- A drone's landing leg swings between two aluminium plates. This piece carries one end of its pivot.
- The plate is 6 mm thick, with a reamed 6 mm hole.
- The leg's swinging block stands 0.2 mm inside the plate's inner face.
- An M4 bolt runs through block and plates. Its head is 7.6 mm across and its nut 7 mm. Tightening it must not lock the leg.
- Worst radial load 375 N, on landing. Otherwise it makes slow swings of 77°, twice a flight.
- Dust, no regular oiling.
- Yearly need: 100.

The bolt has to be tight while the leg stays free, so the bush is clamped to the block and turns with it in the plate. Its body is 6.3 mm long: 6 mm of plate, 0.2 mm to the block and 0.1 mm of float under the flange. The bolt then squeezes bush and block, never the plate.

The outside is 5.95 mm, which gives 0.05 mm of play in the reamed hole. The bore is 4.1 mm for the M4 bolt. A flange 10 mm across and 1 mm thick seats the bolt's head or nut and keeps the leg centred.

On landing the pressure is 375 / (5.95 x 6) = 10.5 MPa, modest for brass at this slow swing. Brass also runs on aluminium with little oil. It is turned, drilled and parted from bar in one chucking, so bore and outside run true.

The model, in CadQuery:

```python
"""Pivot bush."""

import cadquery as cq

CHAMFER = 0.3
BUSH_D, BUSH_PLAY, BUSH_BORE, BUSH_FLANGE, BUSH_FLANGE_T, BUSH_L = 6, 0.05, 4.1, 10, 1, 6.3

BUSH_R = (BUSH_D - BUSH_PLAY) / 2
BUSH_OUTSIDE = [(BUSH_R - CHAMFER, BUSH_L), (BUSH_R, BUSH_L - CHAMFER), (BUSH_R, 0), (BUSH_FLANGE / 2, 0), (BUSH_FLANGE / 2, -BUSH_FLANGE_T)]

result = (
    cq.Workplane("XZ")
    .polyline([(BUSH_BORE / 2, BUSH_L), *BUSH_OUTSIDE, (BUSH_BORE / 2, -BUSH_FLANGE_T)])
    .close()
    .revolve(360, (0, 0, 0), (0, 1, 0))
)
```
